A window in the side of a robot's pedestal, 80 mm wide and 128 mm high, needs a removable cover that also carries the encoders' backup cells and their junction board, so that both come out with it. Measured from the window's centre, the pedestal offers six M5 threads at x ±50 and y −74, 0 and 74 on a flat pad of 120 by 170 mm, with a sponge seal between that is 2 mm thick when fitted, where a steel spacer round each screw stops it, and pushes back with 0.1 MPa; the 55 g cell pack has two M4 threads facing the cover at x ±21, y −38, and the 66 by 56 mm board has four 3.2 mm holes at x ±28, y 5 and 51, and must stand at least 5 mm off. Coolant reaches the outside (IP67), and 500 are needed a year.

The cover has to seal a window, and to bring cells and board out in one movement. A flat plate does both. It is laser-cut from 3 mm mild steel, 118 by 168 mm with 5 mm corners, which covers the window by 19 mm at the sides and 20 mm at the ends and stays on the pad.

Six 5.5 mm holes match the M5 threads. The seal's 0.1 MPa is light, so 3 mm is stiff enough between screws that are 74 mm apart along the sides and 100 mm across the ends.

Two 4.5 mm holes at x ±21, y −38 let M4 screws hold the pack from outside. They are the only extra leaks, and take a sealing washer each. The board needs no holes in the cover: mild steel accepts stud-welded M3 bushes on its inner face. Paint follows the welding.

CAD program (FreeCAD, mm):

```python
"""Battery cover."""

import FreeCAD as App
import Part
from FreeCAD import Vector

SHEET = 3  # lids, plates and discs
CLEAR = {3: 3.4, 4: 4.5, 5: 5.5, 6: 6.6, 8: 9, 10: 11, 12: 13.5, 16: 18}


def through(points, d, thickness):
    """Holes in a flat piece that lies on z = 0."""
    return [Part.makeCylinder(d / 2, thickness + 2, Vector(x, y, -1)) for x, y in points]


COVER_SCREWS = [(x, z) for x in (-50, 50) for z in (-74, 0, 74)]

PACK_AT, PACK_SCREWS = (0, -38), [(-21, 0), (21, 0)]  # two screws through the cover hold the pack
PACK_POINTS = [(PACK_AT[0] + x, PACK_AT[1] + y) for x, y in PACK_SCREWS]

plate = Part.makeBox(118, 168, SHEET, Vector(-59, -84, 0))
corners = [e for e in plate.Edges if abs(e.CenterOfMass.z - SHEET / 2) < 1e-5]
plate = plate.makeFillet(5, corners)

holes = through(COVER_SCREWS, CLEAR[5], SHEET) + through(PACK_POINTS, CLEAR[4], SHEET)

result = plate.cut(holes)
Part.show(result)
```
